Design the piece that hangs one soft finger's housing under a slotted plate. Measure x outward from the housing's joint face, z up from its underside and y from the centreline. The plate's underside is at z = 40. Two M4 slide-in nuts, 8.5 wide and 9.5 long, sit 10 mm apart at x = 7.2. Their shoulders bear at z = 37.6, each pulls 1,875 N, and their screws end at z = 34. The piece must shift 2 mm sideways over them. The housing is held by M3 screws at y = ±7.5, z = 25, which reach 3.5 mm behind the joint face. Its two ears, 18.8 mm apart inside, reach 4.6 mm behind that face below z = 8, rising to 8.8 at the face itself. The piece also closes the housing's open room, z = 2 to 20, which holds the finger's rubber root. The finger hangs out through a gap in the room's floor, 18.8 mm wide and open at the joint face; the piece fills the first 0.8 mm of that gap, under the root. Expect a 50 N sideways knock near z = 3. Neighbours allow 26 mm of width, 6 mm inward and 15 mm outward. Users may join several side by side. Yearly need: 3,000.

The nuts need a slot that runs straight across, so the whole profile is extruded in 6063-T6, sawn and milled to 24 mm wide. The slot is 6 mm at the mouth and 9.4 mm inside, with lips 2.4 mm thick where the nuts bear and 1.9 mm at their roots. Lands 1.1 mm wide give each nut 21 mm², or 90 MPa. The slot's ends are broken 0.25 mm to lead the nuts in, and its vee floor clears the screw ends.

The upright is 5 mm thick, enough for 3.5 mm of M3 thread, and its flat face closes the housing. The knock bends it by only about 3 MPa at the screw holes. Its last 8 mm are milled to a tongue 18.3 mm wide, which leaves 0.25 mm to each ear, with a 16 mm step behind.

A 5.5 mm cross hole and a 3.2 mm pin hole in each side serve for joining brackets. One M3 hole is spare; it opens onto the finger's root, so a screw in it must reach no deeper than the upright's 5 mm.

CAD program (build123d, mm):

```python
"""Bracket."""

from build123d import *

PORT_Z = 14
LUG_SCREW_Z = 25
LUG_SCREW_PITCH = 15
M3 = 3
BRACKET_W = 24
BRACKET_H = 40
UPRIGHT_T = 5
HEAD_REACH = 13
HEAD_H = 10
CHIN = 4.2
PROFILE_R = 0.5
TEE_X = 7.2
TEE_MOUTH = 6  # slot 6, for the slide-in block nuts of 20 mm profiles
TEE_W = 9.4
TEE_LIP = 2.4
TEE_LIP_ROOT = 1.9
TEE_LIP_LAND = 1.1  # 21 mm2 under each nut: 120 MPa at 2 N m
TEE_SIDE = 5
TEE_DEPTH = 8.3
TEE_R = 0.3
TEE_FLOOR_R = 1.2
TONGUE_H = 8
TONGUE_W = 16
TONGUE_FLANGE_W = 18.3
TONGUE_FLANGE_T = 2.5
TONGUE_STEP_R = 1.6
SHOULDER_R = 2.7
LIP_H = 1.9  # the lip under the finger's root
LIP_REACH = 0.8
TIE_HOLE_D = 5.5
TIE_HOLE_X = -1.3
TIE_HOLE_Z = 35
PIN_HOLE_D = 3.2
PIN_HOLE_X = -2.5
PIN_HOLE_Z = 15
PIN_HOLE_DEPTH = 7
TAP_CHAMFER = 0.15
END_BREAK = 0.25  # round both ends and their holes; it leads the nuts into the T-slot


def rounded_outline(corners):
    """A closed outline from (x, y) or (x, y, radius) corners."""
    corners = list(corners)
    anticlockwise = sum(a[0] * b[1] - a[1] * b[0] for a, b in zip(corners, corners[1:] + corners[:1])) > 0
    with BuildSketch(mode=Mode.PRIVATE) as outline:
        Polygon(*[c[:2] for c in corners][::1 if anticlockwise else -1], align=None)
        for x, y, radius in (c for c in corners if len(c) == 3):
            fillet(outline.vertices().sort_by_distance((x, y, 0))[0], radius)
    return outline.sketch.face()


def bracket_corners():
    """The extruded section, as (x, z)."""
    top, under = BRACKET_H, BRACKET_H - HEAD_H
    flank = [(TEE_MOUTH / 2, top, TEE_R), (TEE_MOUTH / 2, top - TEE_LIP), (TEE_MOUTH / 2 + TEE_LIP_LAND, top - TEE_LIP),
             (TEE_W / 2, top - TEE_LIP_ROOT, TEE_R), (TEE_W / 2, top - TEE_SIDE, TEE_FLOOR_R)]
    tee = [(TEE_X + c[0], *c[1:]) for c in flank] + [(TEE_X, top - TEE_DEPTH, TEE_FLOOR_R)] + [(TEE_X - c[0], *c[1:]) for c in reversed(flank)]
    return [(-UPRIGHT_T, 0, PROFILE_R), (LIP_REACH, 0, PROFILE_R), (LIP_REACH, LIP_H, TEE_R), (0, LIP_H), (0, under, 2 * PROFILE_R),
            (HEAD_REACH - CHIN, under, 2 * PROFILE_R), (HEAD_REACH, under + CHIN, 2 * PROFILE_R), (HEAD_REACH, top, PROFILE_R),
            *tee, (-UPRIGHT_T, top, 2 * PROFILE_R)]


BRACKET_TAPS = [(-LUG_SCREW_PITCH / 2, LUG_SCREW_Z), (LUG_SCREW_PITCH / 2, LUG_SCREW_Z), (0, PORT_Z)]

with BuildPart() as bracket:
    extrude(Plane.XZ * rounded_outline(bracket_corners()), amount=BRACKET_W / 2, both=True)
    with BuildPart(mode=Mode.PRIVATE) as notch:  # room for both ears of the housing
        with BuildSketch(Plane.XZ.offset(TONGUE_FLANGE_W / 2)):
            Rectangle(4 * UPRIGHT_T, 2 * (TONGUE_H + SHOULDER_R))
            with Locations((0, TONGUE_H)):
                RectangleRounded(4 * UPRIGHT_T, 4 * UPRIGHT_T, SHOULDER_R, align=(Align.MAX, Align.MIN), mode=Mode.SUBTRACT)
        extrude(amount=BRACKET_W / 2)
        with BuildSketch(Plane.XZ.offset(TONGUE_W / 2)):
            with Locations((-TONGUE_FLANGE_T, TONGUE_H)):
                RectangleRounded(4 * UPRIGHT_T, 4 * UPRIGHT_T, TONGUE_STEP_R, align=(Align.MAX, Align.MAX))
        extrude(amount=BRACKET_W / 2)
        mirror(about=Plane.XZ)
    add(notch.part, mode=Mode.SUBTRACT)
    with Locations(Plane.XZ.offset(BRACKET_W / 2)):  # joining holes, for modules set side by side
        with Locations((TIE_HOLE_X, TIE_HOLE_Z)):
            Hole(TIE_HOLE_D / 2)
    for side in (1, -1):
        with Locations(Plane(origin=(PIN_HOLE_X, side * BRACKET_W / 2, PIN_HOLE_Z), z_dir=(0, side, 0))):
            Hole(PIN_HOLE_D / 2, PIN_HOLE_DEPTH)
    chamfer(bracket.edges().group_by(Axis.Y)[0] + bracket.edges().group_by(Axis.Y)[-1], END_BREAK)
    for y, z in BRACKET_TAPS:  # two for the housing, one spare
        with Locations(Plane(origin=(-UPRIGHT_T, y, z), z_dir=(-1, 0, 0))):
            CounterSinkHole(M3 / 2, M3 / 2 + TAP_CHAMFER, UPRIGHT_T, 90)

result = bracket.part
```
